In an electric cylinder, this part joins the servo motor to the screw's bearing cap and passes the leg's thrust to four rods that run back past the motor.

- Motor side: 49.98 mm pilot, 3 mm long; four M5 screws on a 70 mm circle at 45 degrees, entering 8 mm; four thrust rods with M8 studs, 14 mm long, on a 100 mm circle, also at 45 degrees.
- Cap side, 35 mm away: 49.96 mm pilot, 4 mm long; four M6 tie rods on an 84 mm circle at 0 and 90 degrees, entering 12 mm.
- A 40 mm coupling turns inside.
- Thrust 6,440 N at peak, either way.
- Motor and screw must share one axis.
- At most 130 mm across; indoors; 720 a year.

Alignment decides the shape. A single 50 mm bore runs right through and locates both pilots, so one cut puts motor and screw on the same axis. It also leaves 5 mm around the coupling.

The part is turned from 6061-T6 to 120 mm across and 35 mm high, then tapped from both faces. The diameter leaves 6 mm of metal outside the M8 threads on their 100 mm circle.

All threads are blind: M5 is 12 mm deep, M8 is 16 mm and M6 is 14 mm, each enough for its screw or rod. The tie rods sit 45 degrees from the others, so the holes from the two faces pass beside each other. Each thrust rod carries 6,440 / 4 = 1,610 N, or 44 MPa in an M8 thread. Anodising protects the surface.

The part in CadQuery (millimetres):

```python
"""Motor flange."""

import math
import cadquery as cq

PITCH = {3: 0.5, 4: 0.7, 5: 0.8, 6: 1, 8: 1.25, 10: 1.5, 12: 1.75, 16: 2}
CAGE_PCD = 100
MOTOR_PILOT = 50
MOTOR_PCD = 70
FLANGE_D = 120
FLANGE_H = 35
TIE_PCD = 84
EDGE = 0.5  # lead-in on turned pieces


def polar(r, angle):
    return (r * math.cos(math.radians(angle)), r * math.sin(math.radians(angle)))


def circle_of(pcd, angles):
    return [polar(pcd / 2, a) for a in angles]


CORNERS, SIDES = (45, 135, 225, 315), (0, 90, 180, 270)


def turned(profile):
    """Revolves (diameter, z) corners about z."""
    points = [(d / 2, z) for d, z in profile]
    return cq.Workplane("XZ").polyline(points).close().revolve(360, (0, 0, 0), (0, 1, 0))


def level(z, up=1):
    return cq.Plane(origin=(0, 0, z), xDir=(1, 0, 0), normal=(0, 0, up))


def tap_drill(size):
    return round(size - PITCH[size] + 0.001, 1)


def tapped(plane, points, size, depth):
    """Blind tapped holes, drilled three pitches deeper."""
    core, floor = tap_drill(size), -depth - 3 * PITCH[size]
    tip = floor - core / 2 * math.tan(math.radians(20))
    hole = turned([(0, 0), (size, 0), (size, -depth), (core, -depth), (core, floor), (0, tip)]).val()
    return cq.Workplane(plane).pushPoints(points).eachpoint(lambda loc: hole.moved(loc), True)


CAGE_TAP = 16
TIE_TAP = 14
MOTOR_TAP = 12

flange = (
    turned([(MOTOR_PILOT + 2 * EDGE, 0), (FLANGE_D - 2, 0), (FLANGE_D, 1), (FLANGE_D, FLANGE_H - 1), (FLANGE_D - 2, FLANGE_H),
            (MOTOR_PILOT + 2 * EDGE, FLANGE_H), (MOTOR_PILOT, FLANGE_H - EDGE), (MOTOR_PILOT, EDGE)])
    .cut(tapped(level(0, -1), circle_of(MOTOR_PCD, CORNERS), 5, MOTOR_TAP))
    .cut(tapped(level(0, -1), circle_of(CAGE_PCD, CORNERS), 8, CAGE_TAP))
    .cut(tapped(level(FLANGE_H), circle_of(TIE_PCD, SIDES), 6, TIE_TAP))
)

result = flange
```
